A robot's elbow joint needs a fixed hard stop, in case the controller's limits fail.

The datum is the front face of the reducer's flange, with its axis as centre. The flange is 183 mm across. A 151 mm collar stands in front of it, and twelve M8 screws on a 167 mm circle, the first at 15°, hold the reducer. The moving arm's face is 23 mm ahead of the datum.

A lug on that arm, 46 mm wide, sweeps between radii of 92.5 and 128.5 mm. Its centre travels from −70° to 176° in service and must be stopped 2° beyond each end. Bought buffers meet it: 36 mm radially, 20 mm high and 16 mm thick, each held by one central M5 screw. Peak joint torque is 1500 N m. We build 120 a year.

At the lug's mean radius of 110.5 mm, 1500 N m becomes 13.6 kN. I don't want separate fixings for that, so the stop is a ring under the reducer's own twelve screws, with one horn in the sector that the lug never enters.

The ring is 183 mm outside and 152 mm inside, which clears the collar. It is 8 mm thick, so the M8 heads end 16 mm from the datum, below the arm. The horn keeps the full 20 mm to back the buffer's whole height, and still clears the arm by 3 mm. Radially, a rim at the lug's own 128.5 mm falls short: at the end faces, 39 mm off the lug's centre line, it reaches only √(128.5² − 39²) = 122.4 mm, and the outer 6 mm of each buffer overhangs. So the rim's radius is √(128.5² + 39²) = 134.3 mm, which just takes in the buffers' corners. Where horn joins ring, shear is about 18 MPa, so mild steel will do.

The horn's two end faces are set back by half the lug and the buffer's thickness, and stand square to the lug at −72° and 178°. Each has an M5 thread. The blank is laser cut from plate, the step milled, the ends tapped in a jig, and the piece blackened.

The model, in CadQuery:

```python
"""J3 stop. It lies on z = 0, the front face of the reducer's flange, and z points to the arm."""

import math
import cadquery as cq

PITCH = {5: 0.8}  # ISO 261
CLEARANCE = {8: 9}  # ISO 273

# cycloidal reducer 60N, 121:1, 600 N m
outer, collar = 183, 151
case_circle, case_screw, case_count = 167, 8, 12

RANGE = {"J3": (-160, 86)}
STOP_T, STOP_STEP, OVERTRAVEL = 20, 8, 2
LUG = (46, 36, 29)
BUFFER = (LUG[1], STOP_T, 16)
BUFFER_SCREW = 5
BUFFER_THREAD = 11

# limits and radius: the lug's way on the reducer's face
limits = [90 + angle for angle in RANGE["J3"]]
radius = outer / 2 + 1 + LUG[1] / 2


def tapped(face, m, depth):
    """Blind threads, drilled three pitches deeper."""
    core, drilled = m - PITCH[m], depth + 3 * PITCH[m]
    profile = [(0, 0), (m / 2, 0), (m / 2, -depth), (core / 2, -depth), (core / 2, -drilled), (0, -drilled - 0.18 * core)]
    hole = cq.Workplane("XZ").polyline(profile).close().revolve(360, (0, 0), (0, 1))
    return cq.Workplane(obj=hole.val().moved(face.location))


def stop_ends():
    """The faces that carry a stop's buffers, each square to the lug that meets it."""
    ends = []
    for turn, side in ((max(limits) + OVERTRAVEL, 1), (min(limits) - OVERTRAVEL, -1)):
        cos, sin = math.cos(math.radians(turn)), math.sin(math.radians(turn))
        y = side * (LUG[0] / 2 + BUFFER[2])
        ends.append(cq.Plane(origin=(radius * cos - y * sin, radius * sin + y * cos, STOP_T / 2),
                             xDir=(cos, sin, 0), normal=(side * sin, -side * cos, 0)))
    return ends


reach = math.hypot(radius + LUG[1] / 2, LUG[0] / 2 + BUFFER[2])  # takes in the buffers' outer corners

ring = cq.Workplane("XY").circle(reach).extrude(STOP_T)
for end in stop_ends():
    ring = ring.intersect(cq.Workplane(end).rect(4 * reach, 4 * reach).extrude(-2 * reach))

ring = (
    ring.union(cq.Workplane("XY").circle(outer / 2).extrude(STOP_T))
    .cut(cq.Workplane("XY").circle(collar / 2 + 0.5).extrude(STOP_T))
    .cut(cq.Workplane("XY", origin=(0, 0, STOP_STEP)).circle(outer / 2 + 1).extrude(STOP_T - STOP_STEP))
    .cut(
        cq.Workplane("XY")
        .polarArray(case_circle / 2, 180 / case_count, 360, case_count)
        .circle(CLEARANCE[case_screw] / 2)
        .extrude(STOP_T)
    )
)
for end in stop_ends():
    ring = ring.cut(tapped(end, BUFFER_SCREW, BUFFER_THREAD))

result = ring
```
